Between a servo motor's brake and its stator stands a frame piece that joins the two and keeps brake dust from the air gap. Forward from the stator's front face, the coil ends reach 18.5 mm at up to 59 mm radius, the brake housing (bore 130) butts at 20 mm, the brake's last plate ends at 25.6 mm, and a 36 mm shaft collar turns through the middle. From behind come four M6 tie bolts on a 136 circle at 67.5° and every 90°, and two 6 mm pins on that circle at 22.5° and 201°, each reaching in 10 mm; from the front come four M5 screws on a 144 circle at 60° and every 90°, reaching in 8.5 mm. All angles run anticlockwise from the middle of the octagon's right-hand flat, seen from behind. The stator is an octagon 140 across flats, torque peaks at 18 N m, coolant splashes the outside, and 20,000 are needed a year.

The coil ends leave 7.1 mm before the brake, and the dust wall must fit there. A 3.5 mm partition lies from 21.5 to 25 mm ahead of the stator: 3 mm clear of the coils and 0.6 mm clear of the brake. Its 40 mm hole passes the collar by 1.9 mm at the narrowest.

A380 die casting forms the partition, an outer wall of about 5 mm and the screw columns in one shot. The columns stand in the octagon's corners, outside the coil room. Tie-bolt threads are 12 deep and pin holes are reamed 10.5 deep, so nothing bottoms. Four short lugs outside the octagon take the M5 screws.

The partition sits inside a 5 mm spigot that centres the brake housing. An O-ring groove in the spigot keeps coolant out of that joint; the rear face has no groove, and must be bedded on the stator in sealant. Spigot, both end faces, threads and pin holes are machined; the coil room and the shaft hole stay as cast.

The part in build123d (millimetres):

```python
"""Stator bracket. z runs back from the face that meets the brake housing; the stator's front face is at z = 20."""

import functools
import math
from build123d import *

STOCK = 0.8
CORE_DRAFT = 2
BRACKET_DRAFT = 1.1
EDGE_BREAK = 0.4  # on the cut edges that a hand meets
FLANGE_W = 142
LUG_PCD = 144
LUG_ANGLE = 60
SPIGOT_D, SPIGOT_H, SPIGOT_PLAY = 130, 5, 0.06
JOINT_GROOVE_W = 2
JOINT_GROOVE_DEPTH = 1.15
BODY_AF, BODY_R, BODY_WALL = 140, 4, 5
LUG_SIDE, LUG_R = 42, 6.5
Z_SEAM, Z_LUG_END, Z_STACK = 53, 68, 73
TIE_PCD = 136
TIE_ANGLE = 67.5
COLUMN_R = 5.6
PIN_ANGLES = (22.5, 201)
PIN_D = 6
PIN_DEPTH = 10.5
PARTITION_T, PARTITION_BORE, PARTITION_ROOM_D = 3.5, 40, 121
PITCH = {2: 0.4, 3: 0.5, 4: 0.7, 5: 0.8, 6: 1}


def polar(r, angle):
    return r * math.cos(math.radians(angle)), r * math.sin(math.radians(angle))


def ring_of(pcd, count, first=0):
    return [polar(pcd / 2, first + k * 360 / count) for k in range(count)]


def turned_by(points, angle):
    c, s = polar(1, angle)
    return [(x * c - y * s, x * s + y * c, *r) for x, y, *r in points]


def outline(points, plane=Plane.XY):
    """A sketch through corners (x, y) or (x, y, corner radius)."""
    twice_area = sum(a[0] * b[1] - b[0] * a[1] for a, b in zip(points, points[1:] + points[:1]))
    points = points if twice_area > 0 else points[::-1]
    with BuildSketch(plane) as sketch:
        Polygon(*[p[:2] for p in points], align=None)
        for radius in {p[2] for p in points if len(p) > 2}:
            corners = [Vector(*p[:2]) for p in points if p[2:] == (radius,)]
            fillet([v for v in sketch.vertices() if any((Vector(v) - c).length < 1e-6 for c in corners)], radius)
    return sketch.sketch


def section(points):
    """The half section of a round piece, through corners (r, z) or (r, z, corner radius)."""
    return outline(points, Plane.XZ)


def level(z):
    return Plane.XY.offset(z)


def faces_on(part, plane):
    """The faces of a part that lie in a plane, the largest first."""
    return part.faces().filter_by(plane).filter_by(lambda face: abs(plane.to_local_coords(face.center()).Z) < 1e-4).sort_by(SortBy.AREA, reverse=True)


def rims(part, *planes):
    """The outer edges of those faces."""
    return list(dict.fromkeys(edge for plane in planes for face in faces_on(part, plane) for edge in face.outer_wire().edges()))


def octagon(af, r):
    return [(*polar(af / 2 / math.cos(math.pi / 8), 22.5 + 45 * k), r) for k in range(8)]


def lugged(af):
    """The octagon with a screw lug at one end of every other side."""
    h, side = af / 2, af / 2 * math.tan(math.pi / 8)
    quarter = [(side, -h, BODY_R), (h + side - LUG_SIDE, -LUG_SIDE, 2), (h, -LUG_SIDE, LUG_R)]
    return [p for k in range(4) for p in turned_by(quarter, 90 * k)]


def drill_point(d):
    return d / 2 / math.tan(math.radians(59))


def tapped(d, depth):
    """The room of a blind tapped hole under z = 0, drilled three pitches deeper than its thread."""
    core, floor = (d - PITCH[d]) / 2, -depth - 3 * PITCH[d]
    with BuildPart() as hole:
        revolve(section([(0, 0), (d / 2, 0), (d / 2, -depth), (core, -depth), (core, floor), (0, floor - drill_point(2 * core))]), Axis.Z)
    return hole.part


def reamed(d, depth):
    """The room of a blind pin hole under z = 0."""
    with BuildPart() as hole:
        revolve(section([(0, 0), (d / 2 + 0.4, 0), (d / 2, -0.4), (d / 2, -depth), (d / 2 - 0.1, -depth), (d / 2 - 0.1, -depth - 1), (0, -depth - 1 - drill_point(d - 0.2))]), Axis.Z)
    return hole.part


def core_pin(d, depth):
    """The room of a blind cored hole under z = 0."""
    with BuildPart() as hole:
        revolve(section([(0, 0), (d / 2, 0), (d / 2 - depth * math.tan(math.radians(CORE_DRAFT)), -depth, 0.6), (0, -depth)]), Axis.Z)
    return hole.part


LUGS = ring_of(LUG_PCD, 4, LUG_ANGLE)
TIES = ring_of(TIE_PCD, 4, TIE_ANGLE)
PINS = [polar(TIE_PCD / 2, a) for a in PIN_ANGLES]


def bracket_room(z):
    """The inside of a bracket at its joint face: an even wall, with columns for the tie bolts and stack pins."""
    with BuildSketch(level(z)) as room:
        add(outline(octagon(BODY_AF - 2 * BODY_WALL, 8)))
        with Locations(*TIES, *PINS):
            Circle(COLUMN_R, mode=Mode.SUBTRACT)
        fillet([v for v in room.vertices() if any((Vector(v) - Vector(*c)).length < COLUMN_R + 0.01 for c in TIES + PINS)], 2)
    return room.sketch


SPIGOT_R = (SPIGOT_D - SPIGOT_PLAY) / 2
JOINT_GROOVE_R = SPIGOT_R - JOINT_GROOVE_DEPTH
JOINT_LAND = (SPIGOT_H - JOINT_GROOVE_W) / 2


def cut_away(profile, z):
    """What the lathe takes off between a profile and the level z."""
    return section([(profile[0][0], z), *profile, (profile[-1][0], z)])


def groove(r0, r1, z, width):
    return section([(r0, z), (r1, z), (r1, z + width), (r0, z + width)])


BRACKET_L = Z_STACK - Z_SEAM
BRACKET_SPIGOT = [(0, -SPIGOT_H), (SPIGOT_R - 0.4, -SPIGOT_H), (SPIGOT_R, 0.7 - SPIGOT_H), (SPIGOT_R, 0, 0.4), (FLANGE_W * 0.6, 0)]
TIE_THREAD, LUG_THREAD = 12, 10
BRACKET_AF = BODY_AF + 0.3


@functools.cache
def stator_bracket_casting():
    s, floor = STOCK, PARTITION_T - SPIGOT_H
    with BuildPart() as casting:
        extrude(outline(lugged(BRACKET_AF), level(-s)), amount=Z_LUG_END - Z_SEAM + s, taper=BRACKET_DRAFT)
        fillet(casting.edges().group_by(Axis.Z)[-1], 2)
        extrude(outline(octagon(BRACKET_AF, BODY_R), level(-s)), amount=BRACKET_L + 2 * s, taper=BRACKET_DRAFT)
        revolve(section([(0, -SPIGOT_H - s), (SPIGOT_R + 0.5, -SPIGOT_H - s), (SPIGOT_R + s, 0), (0, 0)]), Axis.Z)
        # room for the front coil ends, and a partition that keeps brake dust out of the air gap
        extrude(bracket_room(BRACKET_L + s), amount=3.5 - BRACKET_L - s, taper=CORE_DRAFT + 0.5, mode=Mode.SUBTRACT)
        revolve(section([(0, -SPIGOT_H - 1), (PARTITION_BORE / 2 - 0.2, -SPIGOT_H - 1), (PARTITION_BORE / 2 + 0.2, floor, 1), (PARTITION_ROOM_D / 2, floor, 2),
                         (PARTITION_ROOM_D / 2 + 0.5, 4), (0, 4)]), Axis.Z, mode=Mode.SUBTRACT)
        for places, d in ((TIES, 4.6), (PINS, PIN_D - 0.6)):
            with Locations(*[(x, y, BRACKET_L + s) for x, y in places]):
                add(core_pin(d, 15.6), mode=Mode.SUBTRACT)
        with Locations(*[Location((x, y, -s), (180, 0, 0)) for x, y in LUGS]):
            add(core_pin(3.9, 13), mode=Mode.SUBTRACT)
    return casting.part


with BuildPart() as bracket:
    add(stator_bracket_casting())
    split(bisect_by=level(BRACKET_L), keep=Keep.BOTTOM)
    revolve(cut_away(BRACKET_SPIGOT, -SPIGOT_H - 2), Axis.Z, mode=Mode.SUBTRACT)
    revolve(groove(JOINT_GROOVE_R, SPIGOT_R + 1, JOINT_LAND - SPIGOT_H, JOINT_GROOVE_W), Axis.Z, mode=Mode.SUBTRACT)
    with Locations(*[Location((x, y, 0), (180, 0, 0)) for x, y in LUGS]):
        add(tapped(5, LUG_THREAD), mode=Mode.SUBTRACT)
    with Locations(*[(x, y, BRACKET_L) for x, y in TIES]):
        add(tapped(6, TIE_THREAD), mode=Mode.SUBTRACT)
    with Locations(*[(x, y, BRACKET_L) for x, y in PINS]):
        add(reamed(PIN_D, PIN_DEPTH), mode=Mode.SUBTRACT)
    chamfer(rims(bracket, level(0)), EDGE_BREAK)

result = bracket.part
```
